- The mooring line's shackle hangs on this part, which turns endlessly under a buoy.
- The shackle: 3.25 t bow type, 19 mm pin, 27 mm jaw.
- Heights are measured down from the buoy's pivot. The case above ends at 116 mm. Its seal bore is 30.5 mm wide, for a 27 x 2 O-ring at 111 mm. A bronze bush for a 30 mm shaft lies from 71 to 107 mm.
- A thrust bearing with a 30 mm bore lies from 60 to 71 mm. A nut, M20 x 1.5 and 18 mm high, rests on it and must pass this part's pull into it. Above 39 mm the space is taken.
- Pull: 4.5 kN, along the shaft or up to 60° off it.
- In sea water below the seal, in oil above. Ten a year.

Shaft, seal groove and thread must run true, so they are turned in one chucking from 316 bar; the eye's flats are then milled. One solid piece leaves no joint between shaft and eye.

The eye is 48 mm across and 24 mm thick, which gives 3 mm of play in the jaw. Its 20 mm hole takes the 19 mm pin. The eye's sides stay round, so the metal on each side of the hole is 14 mm wide in the middle and 10.8 mm at the flats, 622 mm² for the two: 4,500 / 622 = 7.2 MPa. The lower edge is rounded for the shackle's bow.

I set the hole close under the case, at 147 mm, because the sideways pull bends the shaft. Across it act 4.5 x sin 60° = 3.9 kN. At the seal groove, 27.3 mm in diameter and 37 mm above the hole, that makes 73 MPa, plus 4 MPa of tension.

The shoulder sits at 117 mm, 1 mm clear of the case. The 30 mm shaft ends level with the bearing's top, where the M20 x 1.5 thread begins. Its relief groove, 17.6 mm in diameter, carries the straight pull at 18.5 MPa.

CAD program (build123d, mm):

```python
"""Swivel eye. z = 0 is the buoy's pivot and z points up, so heights below the pivot are negative."""

from typing import NamedTuple
from build123d import *

HULL_R = 375
SWIVEL_D = 72
CASE_TOP = -30
CASE_DEPTH = 41
SHAFT_D = 30
SHAFT_THREAD = 20
BEARING_Z, SEAL_GAP = CASE_TOP - CASE_DEPTH, 0.5  # the shaft touches only bush and O-ring
NUT_H = 18
SHAFT_RING_Z, EYE_TOP, EYE_STEP = -111, -117, -121
EYE_Z, EYE_D, EYE_T, EYE_HOLE = -147, 48, 24, 20  # takes the 19 mm pin of a 3.25 t shackle
THRUST_BALL_BEARING_H = 11  # height
CHAMFER = 0.8
GROOVE = {1.5: (1.2, 2.1), 2: (1.6, 2.8), 3.53: (2.8, 4.8)}  # cord: depth from the bore, width
NEAR = (0, -1, 0)
STANDING = (Align.CENTER, Align.CENTER, Align.MIN)
CENTRE = [(0, 0)]


class Bore(NamedTuple):
    """A hole. With a pitch it is tapped to its depth; a blind one is drilled three pitches deeper. mouth: a countersink so wide."""

    at: tuple
    along: tuple
    d: float
    depth: float
    pitch: float = 0
    blind: bool = False
    reamed: bool = False
    mouth: float = 0

    @property
    def core(self):
        return round((self.d - self.pitch) * 10 + 0.01) / 10

    @property
    def drilled(self):
        return self.depth + 3 * self.pitch * self.blind


def sink(bores):
    """Cuts the holes into the part that is being built."""
    cutters = [Solid.make_cylinder(b.d / 2, b.depth + 0.5, Plane(Vector(b.at) - Vector(b.along) * 0.5, z_dir=b.along)) for b in bores]
    add(cutters, mode=Mode.SUBTRACT)
    if cores := [Solid.make_cylinder(b.core / 2, b.drilled, Plane(b.at, z_dir=b.along)) for b in bores if b.pitch and b.blind]:
        add(cores, mode=Mode.SUBTRACT)
    if cones := [Solid.make_cone(b.mouth / 2, 0, b.mouth / 2, Plane(b.at, z_dir=b.along)) for b in bores if b.mouth]:
        add(cones, mode=Mode.SUBTRACT)


def rod(d, z0, z1, at=CENTRE, mode=Mode.ADD):
    with Locations(*[(x, y, min(z0, z1)) for x, y in at]):
        Cylinder(d / 2, abs(z1 - z0), align=STANDING, mode=mode)


def neck(d, z0, z1):
    """Turns the part down to d between two heights."""
    band = Solid.make_cylinder(HULL_R, abs(z1 - z0), Plane.XY.offset(min(z0, z1)))
    add(band - Solid.make_cylinder(d / 2, abs(z1 - z0), Plane.XY.offset(min(z0, z1))), mode=Mode.SUBTRACT)


def groove(bore, cord, *heights):
    depth, width = GROOVE[cord]
    for z in heights:
        neck(bore - 2 * depth, z - width / 2, z + width / 2)


def rims(part, *circles):
    """The round edges about z of the given (diameter, height)."""
    rounds = part.edges().filter_by(GeomType.CIRCLE)
    return [e for e in rounds for d, z in circles if abs(2 * e.radius - d) < 1e-3 and (e.arc_center - Vector(0, 0, z)).length < 1e-3]


def flats(half_width, z0, z1, turn=0):
    with Locations(*[Rot(0, 0, turn) * Pos(0, side * (half_width + SWIVEL_D / 2), z0) for side in (1, -1)]):
        Box(2 * SWIVEL_D, SWIVEL_D, z1 - z0, align=STANDING, mode=Mode.SUBTRACT)


NUT_Z = BEARING_Z + THRUST_BALL_BEARING_H
EYE_HOLES = [Bore((0, EYE_T / 2, EYE_Z), NEAR, EYE_HOLE, EYE_T)]


def eye_blank():
    with BuildPart() as part:
        rod(EYE_D, EYE_Z - EYE_D / 2, EYE_TOP)
        fillet(rims(part, (EYE_D, EYE_Z - EYE_D / 2)), EYE_D / 2 - 4)
        rod(SHAFT_D, EYE_TOP, NUT_Z)
        rod(SHAFT_THREAD, NUT_Z, NUT_Z + NUT_H + 1)
        chamfer(rims(part, (SHAFT_D, NUT_Z), (EYE_D, EYE_TOP)), CHAMFER)
        chamfer(rims(part, (SHAFT_THREAD, NUT_Z + NUT_H + 1)), 1.2)
        neck(SHAFT_THREAD - 2.4, NUT_Z, NUT_Z + 3)
        groove(SHAFT_D + SEAL_GAP, 2, SHAFT_RING_Z)
    return part.part


with BuildPart() as part:
    add(eye_blank())
    flats(EYE_T / 2, EYE_Z - EYE_D / 2, EYE_STEP)
    sink(EYE_HOLES)

result = part.part
```
